We need 1,000 lifting screws a year for a jack that holds 25 kN, pull or push, over a 300 mm stroke in a dusty hall; the screw slides without turning through a rotating Tr30x6 bronze nut, whose thread lies 14 to 76 mm above the beam and whose groove is 2 mm wide at its 31 mm root, with axial play of 0.25 mm at most. Below, an eye piece with a blind M22x1.5 thread, 25 mm deep, is tightened to 120 N m against a shoulder that lies 10 mm under the beam's upper face when retracted, and an M6 set screw with a 90 degree point enters it radially 6 mm below that shoulder. The load runs in guides, its pin comes up to 430 mm below the nut's middle, the screw is wound in from below, and 480 mm are free above the beam. The lifting gear's limit switches end the stroke both ways, as nothing in the jack keeps the screw from winding out of the nut.

Push at full reach decides whether a 30 mm screw is enough. Its 23 mm root has 415 mm², so 25 kN gives 60 MPa. Euler's load, π² x 210,000 x 13,700 / 430² = 154 kN, would mean 370 MPa, more than the 305 MPa at which normalised C45 yields, so Johnson's formula counts: 305 x (1 - 305 / (4 x 370)) = 242 MPa, or 100 kN, four times the push.

The screw is C45, with its thread cut on the lathe between chuck and centre. The groove is 2 mm wide at the root, which leaves 0.14 mm of play in the nut. The threaded length is 435 mm: after 300 mm of stroke the end still stands 125 mm above the beam, well past the nut. A 4 mm chamfer takes the end below the root diameter, so it finds the nut easily.

The M22x1.5 stub is weakest at its 18 mm neck, where the load gives 25,000 / 254 = 98 MPa and tightening about as much again. The neck ends in a 45 degree flank. The set screw's cone wedges there at any angle and pulls the shoulder tighter.

The model, in build123d:

```python
"""Lifting screw, upright as fitted; z = 0 is its shoulder, 10 mm under the beam's upper face when retracted."""

from math import radians, tan
from build123d import *

TR_D, TR_LEAD, TR_ANGLE, TR_ROOT, TR_FLOOR = 30, 6, 30, 23, 2
SCREW_L, TIP_CHAMFER = 435, 4
STUB_D = 22
STUB_L = 23
STUB_NECK = 18
CENTRE_D = 5                                # 60 degree centre hole in the upper end
CENTRE_DEPTH = CENTRE_D / 2 / tan(radians(30))
LOCK_DROP = 6
LOCK_TIP = 1.5
LOCK_GAP = 0.25                             # the set screw's tip stays off the stub's neck, so that its cone bears
NECK_FLANK = [(STUB_D / 2, LOCK_GAP - LOCK_DROP - (LOCK_TIP + STUB_D - STUB_NECK) / 2), (STUB_NECK / 2, LOCK_GAP - LOCK_DROP - LOCK_TIP / 2)]


def groove_turn(floor_r, mouth_r, floor_w, angle, lead):
    """One right-hand turn of a thread's groove, starting on +X at z = 0."""
    mouth_w = floor_w + 2 * abs(mouth_r - floor_r) * tan(radians(angle / 2))
    with BuildPart() as turn:
        with BuildSketch(Plane.XZ):
            Polygon((floor_r, -floor_w / 2), (mouth_r, -mouth_w / 2), (mouth_r, mouth_w / 2), (floor_r, floor_w / 2), align=None)
        sweep(path=Edge.make_helix(lead, lead, floor_r), is_frenet=True)
    return turn.part


# the thread is cut on the lathe, not rolled
with BuildPart() as screw:
    with BuildSketch(Plane.XZ):
        Polygon((0, -STUB_L), (STUB_D / 2 - 1, -STUB_L), (STUB_D / 2, 1 - STUB_L), *NECK_FLANK, (STUB_NECK / 2, 0), (TR_D / 2, 0),
                (TR_D / 2, SCREW_L - TIP_CHAMFER), (TR_D / 2 - TIP_CHAMFER, SCREW_L), (CENTRE_D / 2, SCREW_L), (0, SCREW_L - CENTRE_DEPTH), align=None)
    revolve(axis=Axis.Z)
    with Locations(*[(0, 0, z) for z in range(-TR_LEAD, SCREW_L + TR_LEAD // 2, TR_LEAD)]):
        add(groove_turn(TR_ROOT / 2, TR_D / 2 + 0.3, TR_FLOOR, TR_ANGLE, TR_LEAD), mode=Mode.SUBTRACT)

result = screw.part
```
